A robot holds a steel food pan between two hands. You design the left one: it should look like a smooth, closed hand, and the pan's rim rests on it.

Datum: the pan's middle, at the top of its rim. The rim is 0.8 mm thick and ends 265 mm out; the pan's wall is 251.8 mm out. The arm's core is a 25 mm square tube with 4 mm corners, 280 mm out, 13.4 below, falling 3 degrees forward and ending 16 ahead. A 41 mm round wrist encloses it up to 84 behind. Two screws join pan and core, 13 below, at 55 behind and 7 ahead, each in a 10 mm metal sleeve from 253.8 to 267.5 mm out. Aluminium shims fill the 2 mm between the pan's wall and the sleeves. A 3.5 mm lead leaves the core's end for a plug on the pan's wall, 74 ahead.

Pan and meal put 32 N on each hand. Nothing may reach over the pan's opening, 251 mm out, and stay within 320. 120 a year.

A rounded hand with a square socket, a rim groove and cross holes has undercuts in several directions. At 120 a year I print it in resin, sand it and paint it.

It is a hollow egg with a round collar behind, about 150 mm long in all, with walls of about 2.6 mm at the sides. The side toward the pan is open below the rim, so resin drains out. The core goes into a 25.6 mm square socket, and the wrist into a round one. The egg alone wouldn't hide that joint: the wrist enters it up to 20 mm at the top, toward the pan, but on the outer side the egg curves away and begins about 20 mm ahead of the wrist's end. So a collar on the core's axis, 47 mm outside, runs from 108 to 38 behind the datum, where it is buried in the egg. It covers the last 24 mm of the wrist with a 2.7 mm wall, open only where the pan's rim passes through.

The rim lies on a ledge, and a lip reaches over it. The groove leaves 3 mm beside the rim and 2 mm above, so the pan slides in from the front. 32 N along a ledge about 100 mm long is next to nothing.

The screws mustn't squeeze resin. Their sleeves are bonded into 15 mm bosses, and the hand's face lies 0.2 mm behind the sleeves' ends, so the clamping runs through metal. A channel leads from the core's end to the pan side for the lead.

The part in CadQuery (millimetres):

```python
"""Left hand, in the robot's axes: x points out to its left, -y ahead, z up from the floor. The pan's middle, at the top of its rim, lies at (0, -420, 688)."""

import math
import cadquery as cq

BOND = 0.1  # glue line
LEAD = 0.5  # margin for picking faces and edges
SHOULDER_Z = 720
ARM_X, UPPER_ARM, UPPER_DIP, FORE_DIP = 280, 128, 13.5, 3
CORE = 25
CORE_R = 4
CORE_END = 312
WRIST_D = 41
WRIST_END = 212
HAND_WALL = 2.6
HAND_BOSS = 15
HAND_COLLAR = (47, 188, 258)  # diameter, start and end along the forearm; it hides the wrist's end where the egg curves away
HAND_X, HAND_RIDGE, HAND_WIDEST, HAND_EDGE = 256, 701, -416, 2
HAND_ROWS = [(-70, 14, 22, 12), (-64, 26, 44, 21), (-53, 39, 67, 30), (-38, 48, 86, 37), (-22, 54, 96, 42), (-11, 57, 99, 44), (-4, 58, 100, 45), (1, 57, 99, 44), (4, 53, 95, 41), (6, 47, 89, 36), (7, 40, 82, 30)]  # from the ridge: z, out, back, ahead
THUMB_ROWS = [(5, 42, 48, 28), (8.5, 38, 44, 25), (11, 32, 38, 20)]
DIMPLE_ROWS = [(8.5, 17, 20, 8), (10, 22, 26, 12), (12, 26, 31, 15)]
PAN_W = 530
PAN_T = 0.8
PAN_Y = -420
PAN_Z = 688
PAN_RIM = 14
PAN_SCREW_Y, PAN_SCREW_Z = (-365, -427), 675
PAN_SHIM = (84, 18, 1)
SHIMS = 2
RIM_PLAY = (3, 2)
PAN_SLEEVE_D, PAN_SLEEVE_PROUD = 10, 0.2  # the screws clamp metal only
PAN_WALL_X = PAN_W / 2 - PAN_RIM
PAN_SLEEVE_X = PAN_WALL_X + PAN_T + SHIMS * PAN_SHIM[2]


def sin(degrees):
    return math.sin(math.radians(degrees))


def cos(degrees):
    return math.cos(math.radians(degrees))


UPPER_WAY, FORE_WAY = cq.Vector(0, -cos(UPPER_DIP), -sin(UPPER_DIP)), cq.Vector(0, -cos(FORE_DIP), -sin(FORE_DIP))
SHOULDER = cq.Vector(ARM_X, 0, SHOULDER_Z)
ELBOW = SHOULDER + UPPER_WAY * UPPER_ARM
FOREARM = cq.Plane(ELBOW, (1, 0, 0), FORE_WAY)  # z runs to the hand, y is up

CORE_SOCKET = CORE + 0.6
RIM_LOW, RIM_HIGH, RIM_X = PAN_Z - PAN_T, PAN_Z + RIM_PLAY[1], PAN_W / 2 + RIM_PLAY[0]  # the groove that the pan's rim slides in; it rests on the hand


def egg(z, out, back, ahead):
    """A level section of the hand: a slim end to the wrist, a blunt one ahead."""
    points = []
    for turn in range(0, 360, 20):
        c, s = cos(turn), sin(turn)
        points.append(cq.Vector(HAND_X + out * math.copysign(abs(c) ** 0.85, c), HAND_WIDEST + math.copysign(abs(s) ** 0.85, s) * (back if s > 0 else ahead), HAND_RIDGE + z))
    return cq.Wire.assembleEdges([cq.Edge.makeSpline(points[9:] + points[:9], periodic=True, parameters=list(range(19)))])


def loft(rows, ruled=False):
    return cq.Workplane(obj=cq.Solid.makeLoft([egg(*row) for row in rows], ruled))


def pan_side(grown=0.0):
    """The room that the pan's wall, its shims and its rim take from the hand."""
    wall, low, high, rim = PAN_SLEEVE_X + PAN_SLEEVE_PROUD, RIM_LOW - grown, RIM_HIGH + grown, RIM_X + grown
    points = [(wall, 0), (wall, low), (rim, low), (rim, high), (HAND_X + grown, high), (HAND_X + grown, 2 * PAN_Z), (0, 2 * PAN_Z), (0, 0)]
    return cq.Workplane("XZ").polyline(points).close().extrude(-2 * PAN_Y)


def pan_bores(d):
    """Rods along the pan's screws, from inside the pan's wall to the arm's middle."""
    return (
        cq.Workplane("YZ", origin=(PAN_WALL_X - 1, 0, 0))
        .pushPoints([(y, PAN_SCREW_Z) for y in PAN_SCREW_Y])
        .circle(d / 2)
        .extrude(ARM_X - PAN_WALL_X + 1)
    )


def core(width, r, length):
    """A square bar with round corners, from the elbow along the forearm."""
    section = cq.Sketch().rect(width, width).vertices().fillet(r)
    return cq.Workplane(FOREARM).placeSketch(section).extrude(length)


def wrist(r, length):
    return cq.Workplane(FOREARM).circle(r).extrude(length)


def make_left_hand():
    """A shell that is open toward the pan, with a socket for the arm's core."""
    socket_y, t = FOREARM.toWorldCoords((0, 0, CORE_END)).y, HAND_WALL

    top = HAND_ROWS[-1]
    room_rows = [(z, out - t, back - 1.5 * t, ahead - t) for z, out, back, ahead in HAND_ROWS[1:-3]] + [(top[0] - t, *top[1:])]
    room = (
        loft(room_rows, ruled=True)
        .cut(pan_side(t).translate((-0.5, 0, 0)))
        .cut(core(CORE_SOCKET + 1.5 * t, CORE_R + 1, CORE_END + 3 * t))
        .cut(wrist(WRIST_D / 2 + t, WRIST_END + t))
        .cut(pan_bores(HAND_BOSS))
    )

    d, start, end = HAND_COLLAR
    collar = (
        cq.Workplane(FOREARM)
        .workplane(offset=start)
        .circle(d / 2)
        .extrude(end - start)
        .cut(pan_side(0.3))  # a little wider than the groove, so that the rim rests on the egg's ledge
    )

    hand = loft(HAND_ROWS).union(loft(THUMB_ROWS)).cut(loft(DIMPLE_ROWS)).cut(pan_side())
    hand = (
        hand.faces("|X")
        .filter(lambda face: abs(face.Center().x - HAND_X) < LEAD)
        .edges()
        .filter(lambda edge: edge.positionAt(0.5).z > RIM_HIGH + LEAD)
        .fillet(HAND_EDGE)
    )
    hand = (
        hand.union(collar)
        .cut(room)
        .cut(core(CORE_SOCKET, CORE_R, CORE_END + 1))
        .cut(wrist(WRIST_D / 2 + 0.3, WRIST_END + 0.2))
    )

    # way for the sensor leads
    way = [(HAND_X - 9, socket_y + 2), (ARM_X + 10, socket_y + 2), (ARM_X + 10, socket_y - 6), (RIM_X - 1, socket_y - 22), (RIM_X - 1, socket_y - 50), (HAND_X - 9, socket_y - 50)]
    hand = hand.cut(
        cq.Workplane("XY")
        .workplane(offset=PAN_SCREW_Z - 5)
        .polyline(way)
        .close()
        .extrude(RIM_LOW - PAN_SCREW_Z + 7)
    )
    return hand.cut(pan_bores(PAN_SLEEVE_D + 2 * BOND))


result = make_left_hand()
```
